Please design the rear wall of a welded control cabinet. Behind it are a lift's guides, which fitters grease, so the way in should be as large as the seal allows.

Heights are from the floor, widths from the centre line. The wall fits between side walls with inner faces at ±228 mm, and under a top sheet whose underside is at 998 mm and bends down at both sides with an inside radius of 8 mm. Its lower edge presses on a sponge strip and ends at 154 mm.

A removable panel covers the way in, 14 mm behind the wall, held by M5 screws at ±212 mm, 250 and 850 mm up. Its sponge seal is 12 mm wide and bears on the wall. The seal's outer edge runs at ±203 mm, and at 177 and 922 mm up. The cabinet is IP54, and is welded and painted. We build 300 a year.

The wall carries only a panel and its seal, so 2 mm DC01 sheet is enough. It is laser-cut, and stays flat because the side walls and the top stiffen it once welded.

The seal's inner edge runs at ±191 mm, and from 189 to 910 mm up. I leave 3 mm of land inside it, which gives an opening of 376 × 715 mm with R6 corners. A larger opening would let the sponge slip off its seat. The laser leaves the opening's edges sharp, and fitters reach in past them, so they are broken by 0.3 mm on both faces before the wall is painted. That leaves 2.7 mm of the land flat.

The panel's screws go into clinched standoffs, so each place has a 7.1 mm hole. They lie outside the seal but go through the wall, so a standoff threaded right through would let water past its screw into the cabinet: the standoffs must be blind ones, closed at the wall. The model has only their holes, and doesn't call for blind standoffs yet. The holes still leave 12 mm of sheet to the edge. The top corners have R8.5, half a millimetre more than the bend above, so that the wall seats against the top sheet and not in its radius.

The part in CadQuery (millimetres):

```python
"""Back wall."""

import cadquery as cq


def grid(dx, dy, x=0, y=0):
    """The corners of a rectangle, or the ends of a line if a side is 0."""
    return tuple(dict.fromkeys((x + i * dx / 2, y + j * dy / 2) for i in (-1, 1) for j in (-1, 1)))


EDGE_BREAK = 0.3  # on cut edges that a hand meets
BASE_H = 150
CAB_W = 460
CAB_TOP = 1000
SHEET = 2
EDGE_R = 10
BACK_PANEL = ((-226, 154), (226, 945))  # opposite corners
OPENING_IN = 38
OPENING_R = 6
BACK_SCREWS = grid(424, 600, 0, 550)
SILL_GAP = 4
CAB_Z0 = BASE_H + SILL_GAP

STANDOFF_HOLE = {3: 4.2, 5: 7.1}

w, r = CAB_W / 2 - SHEET, EDGE_R - SHEET
part = (
    cq.Workplane("XY", origin=(0, CAB_Z0, 0))
    .box(2 * w, CAB_TOP - SHEET - CAB_Z0, SHEET, centered=(True, False, False))
    .edges("|Z")
    .edges(">Y")
    .fillet(r + 0.5)
)

(x0, y0), (x1, y1) = BACK_PANEL
opening = (
    cq.Workplane("XY", origin=((x0 + x1) / 2, (y0 + y1) / 2, 0))
    .rect(x1 - x0 - 2 * OPENING_IN, y1 - y0 - 2 * OPENING_IN)
    .extrude(SHEET)
    .edges("|Z")
    .fillet(OPENING_R)
)
part = part.cut(opening)

# The opening is the only hole so far: the standoffs' holes stay sharp for clinching
part = (
    part.faces("|Z")
    .edges(cq.selectors.BoxSelector((x0 + 1, y0 + 1, -1), (x1 - 1, y1 - 1, SHEET + 1)))
    .chamfer(EDGE_BREAK)
)
part = part.cut(cq.Workplane("XY").pushPoints(BACK_SCREWS).circle(STANDOFF_HOLE[5] / 2).extrude(SHEET))

result = part
```
